A boxing toy needs a chest, and this is its right half: a sculpted muscle that covers the flat front of the chest frame and takes an opponent's glove, about 1 N.

Position it from the robot's middle plane and from the line of its fixing holes.
- The chest frame's front face is flat, with two 2.4 mm holes, 4.3 mm deep, at 6 and 14 mm right of the middle plane.
- A matching half lies on the other side of the middle plane, so stay on your own.
- The chin is 17.8 mm above the hole line.

The plate should sit tight without rattling, and a child presses it on. Expect damp hands and no more. The yearly need is 40,000.

What matters here is form, so the plate is a smooth loft standing 6.7 mm off the frame. It reaches from 0.7 to 23.3 mm beside the middle plane. Two such halves then show a 1.4 mm joint. A raised panel runs up to 11.4 mm above the hole line, clear of the chin.

Injection moulding in ABS gives this shape in one shot. The rim is parted on the frame's face and all detail draws fore and aft.

A solid muscle would sink as it cools, so the back is hollowed. A flat hollow 2.9 mm deep would be too little: it would leave 3.8 mm of ABS behind the crown and up to 6.2 mm in the panel's top, where about 3.5 mm is the most that cools without showing. So the hollow follows the front at a wall of 1.5 mm, about 2 mm on the slopes, which makes it 5.2 mm deep at the crown, and it runs on up into the panel. It stops 1.7 mm short of the slot near the outer edge, which would otherwise open into it. Two 3 mm bosses cross the hollow and carry 2.4 mm pegs, 4 mm long, which stay short of the holes' floors. Their crush ribs take up the play that would rattle. Being solid and still thicker than the wall, each boss can leave a faint dimple on the front, so the mould's front face must have a fine texture to hide it. The model doesn't show this texture, so it must be written into the mould's order. The matching half's designer is asked for the same texture.

Corners are rounded to 1.2 mm. A groove 0.5 mm deep and a slot near the outer edge are decoration; about 1 mm of wall is left under the groove.

The model, in build123d:

```python
"""Right chest plate.

The robot faces -x and its right side is +y. The middle plane is y = 0, the chest frame's front face x = -9.5 and the hole line z = 120.6.
"""

import math
from functools import cache
from build123d import *

DRAFT, PIN_DRAFT = 1.0, 0.6
LEAD_IN = 0.3
PRESS = 0.02
CRUSH = 0.2
SMALL_PEG = 2.4
WALL = 1.5
CHEST_FRONT = -9.5
PLATE_PEGS = ((6, 120.6), (14, 120.6))
END = Plane.YZ
CUT = Mode.SUBTRACT


def tan(degrees):
    return math.tan(math.radians(degrees))


def polar(at, radius, degrees):
    return at[0] + radius * math.cos(math.radians(degrees)), at[1] + radius * math.sin(math.radians(degrees))


def heading(a, b):
    return math.degrees(math.atan2(b[1] - a[1], b[0] - a[0]))


def spot(on, at, height=0):
    return on.from_local_coords((at[0], at[1], height))


def rect(u0, v0, u1, v1, radius=0):
    return [(u0, v0, radius), (u1, v0, radius), (u1, v1, radius), (u0, v1, radius)]


def bar(a, b, width, width_b=None, radius=0):
    """The outline of a straight bar from a to b."""
    way, end = heading(a, b), width_b or width
    return [(*polar(p, w / 2, way + turn), radius) for p, w, turn in ((a, width, -90), (b, end, -90), (b, end, 90), (a, width, 90))]


def both(half):
    """A symmetric outline from its half at positive u."""
    return half + [(-p[0], *p[1:]) for p in reversed(half) if p[0]]


def flipped(points):
    return [(-p[0], *p[1:]) for p in points]


def soft(points, radius):
    return [(p[0], p[1], radius) for p in points]


def outline(on, points, height, inset=0):
    """A closed wire with rounded corners, drawn inset from the points."""
    corners = [Vector(p[0], p[1]) for p in points]
    count = len(corners)
    hand = math.copysign(1, sum(corners[k - 1].cross(corners[k]).Z for k in range(count)))
    ways = [(corners[(k + 1) % count] - corners[k]).normalized() for k in range(count)]
    inward = [Vector(-w.Y, w.X) * hand for w in ways]
    corners = [c + (inward[k - 1] + inward[k]) * (inset / (1 + inward[k - 1].dot(inward[k]))) for k, c in enumerate(corners)]
    runs = []
    for k, (corner, point) in enumerate(zip(corners, points)):
        if len(point) < 3 or not point[2]:
            runs.append([corner])
            continue
        turn = math.acos(max(-1, min(1, ways[k - 1].dot(ways[k]))))
        radius = max(point[2] - inset * math.copysign(1, hand * ways[k - 1].cross(ways[k]).Z), 0.3)
        leg = min(radius * math.tan(turn / 2), 0.48 * (corner - corners[k - 1]).length, 0.48 * (corner - corners[(k + 1) % count]).length)
        crown = corner + (ways[k] - ways[k - 1]).normalized() * leg * math.tan(turn / 4)
        runs.append([corner - ways[k - 1] * leg, crown, corner + ways[k] * leg])
    runs = [[spot(on, (p.X, p.Y), height) for p in run] for run in runs]
    edges = []
    for run, following in zip(runs, runs[1:] + runs[:1]):
        if len(run) == 3:
            edges.append(Edge.make_three_point_arc(*run))
        edges.append(Edge.make_line(run[-1], following[0]))
    return Wire(edges)


def drafted(on, points, start, end, edge=0, draft=DRAFT):
    way, lean = math.copysign(1, end - start), tan(draft) * (abs(end - start) - edge)
    wires = [outline(on, points, start), outline(on, points, end - way * edge, lean)]
    return Solid.make_loft(wires + ([outline(on, points, end, lean + edge)] if edge else []), True)


def pad(on, points, start, end, edge=0, mode=Mode.ADD, draft=DRAFT):
    """A drafted extrusion, full size at start, with its far edge chamfered."""
    add(drafted(on, points, start, end, edge, draft), mode=mode)


def pocket(on, points, mouth, floor, edge=0, draft=DRAFT):
    pad(on, points, mouth, floor, edge, CUT, draft)


def revolved(start, toward, profile):
    """A solid of revolution; profile: (radius, distance from start)."""
    axis = Axis(Vector(start), Vector(toward) - Vector(start))
    across = axis.direction.cross(Vector(0.3, 0.5, 0.8)).normalized()
    return Solid.revolve(Face(Wire.make_polygon([axis.position + across * r + axis.direction * t for r, t in profile])), 360, axis)


def turned(start, toward, steps, mode=Mode.ADD):
    """A round bar; steps: (diameter, distance from start)."""
    add(revolved(start, toward, [(0, steps[0][1]), *((d / 2, t) for d, t in steps), (0, steps[-1][1])]), mode=mode)


def boss(on, at, d, start, end, edge=0, mode=Mode.ADD, draft=DRAFT):
    length = abs(end - start)
    tip = d - 2 * tan(draft) * (length - edge)
    turned(spot(on, at, start), spot(on, at, end), [(d, 0), (tip, length - edge)] + [(tip - 2 * edge, length)] * bool(edge), mode)


def pin(on, at, d, root, tip):
    """A drafted pin with a lead-in; it starts a little inside the face that carries it."""
    length = abs(tip - root)
    end = d - 2 * tan(PIN_DRAFT) * (length - LEAD_IN)
    turned(spot(on, at, root), spot(on, at, tip), [(d + tan(PIN_DRAFT), -0.5), (end, length - LEAD_IN), (end - 2 * LEAD_IN, length)])


def peg(on, at, d, root, tip):
    """A pin that presses into a socket of size d; two sharp ribs crush and take up the moulds' scatter."""
    pin(on, at, d + PRESS, root, tip)
    length, way = abs(tip - root), math.copysign(1, tip - root)
    def ribs(depth, sunk):
        crest = (d + CRUSH) / 2 - depth * tan(PIN_DRAFT) - sunk
        return outline(on, [(at[0] + u, at[1] + v) for u, v in both([(crest - 0.35, -0.35), (crest, 0), (crest - 0.35, 0.35)])], root + way * depth)
    add(Solid.make_loft([ribs(-0.3, 0), ribs(length - 1, 0), ribs(length - 0.4, 0.2)], True))


def form(on, levels, grow=0, ruled=True, past=0):
    """A sculpted body through levels (height, outline), rim first; grow thickens it all over, and past carries it beyond the rim."""
    way = math.copysign(1, levels[1][0] - levels[0][0])
    return Solid.make_loft([outline(on, points, height + way * (grow if k else -past), -grow) for k, (height, points) in enumerate(levels)], ruled)


def engrave(on, points, levels, depth=0.5, ruled=True):
    """A shallow recess inside that outline, which follows a sculpted skin."""
    way = math.copysign(1, levels[1][0] - levels[0][0])
    add(drafted(on, points, levels[-1][0] + way, levels[0][0] - way / 10, draft=PIN_DRAFT) - form(on, levels, -depth, ruled, 0.2), mode=CUT)


@cache
def make_left_chest_plate():
    levels = [(CHEST_FRONT, [(0.7, 110.6), (15, 110.6), (22.6, 116.5), (23.3, 128), (0.7, 128)]),
              (-12.8, [(0.8, 111), (13.5, 111), (19.5, 116.8), (20.2, 127.6), (0.8, 127.6)]),
              (-15, [(1.1, 112.2), (10, 112.2), (13.5, 117.3), (14, 126), (1.1, 126)]),
              (-16.2, [(2.4, 115), (5.5, 115), (7.5, 118), (7.5, 123), (2.4, 123)])]
    levels = [(x, soft(flipped(points), 1.2)) for x, points in levels]
    panel = [(CHEST_FRONT, rect(-9, 122, -2.2, 132, 2.5)), (-13, rect(-8.6, 122.2, -2.4, 131.6, 2.4)), (-15.7, rect(-7.6, 122.4, -3, 126.5, 1.5))]
    with BuildPart() as part:
        add(form(END, levels, ruled=False))
        engrave(END, flipped(bar((10.4, 128.6), (8, 121.4), 1.2)), levels, ruled=False)
        add(form(END, panel))
        add(form(END, levels, -WALL, False, 0.05) & drafted(END, rect(-18.6, 108, 0, 130), CHEST_FRONT + 1, -16), mode=CUT)  # the hollow, which stops short of the slot
        add(form(END, panel, -WALL, past=0.05), mode=CUT)
        pocket(END, rect(-21.6, 119, -20.2, 125.5, 0.5), -15, CHEST_FRONT)
        for (y, z), root in zip(PLATE_PEGS, (5.5, 4.3)):  # each boss is rooted inside the wall; a fine texture on the mould's front face, not modelled here, must hide its sink
            boss(END, (-y, z), 3, CHEST_FRONT - root, CHEST_FRONT)
            peg(END, (-y, z), SMALL_PEG, CHEST_FRONT, CHEST_FRONT + 4)
    return part.part


piece = make_left_chest_plate()

with BuildPart() as part:
    add(piece.mirror(Plane.XZ))

result = part.part
```
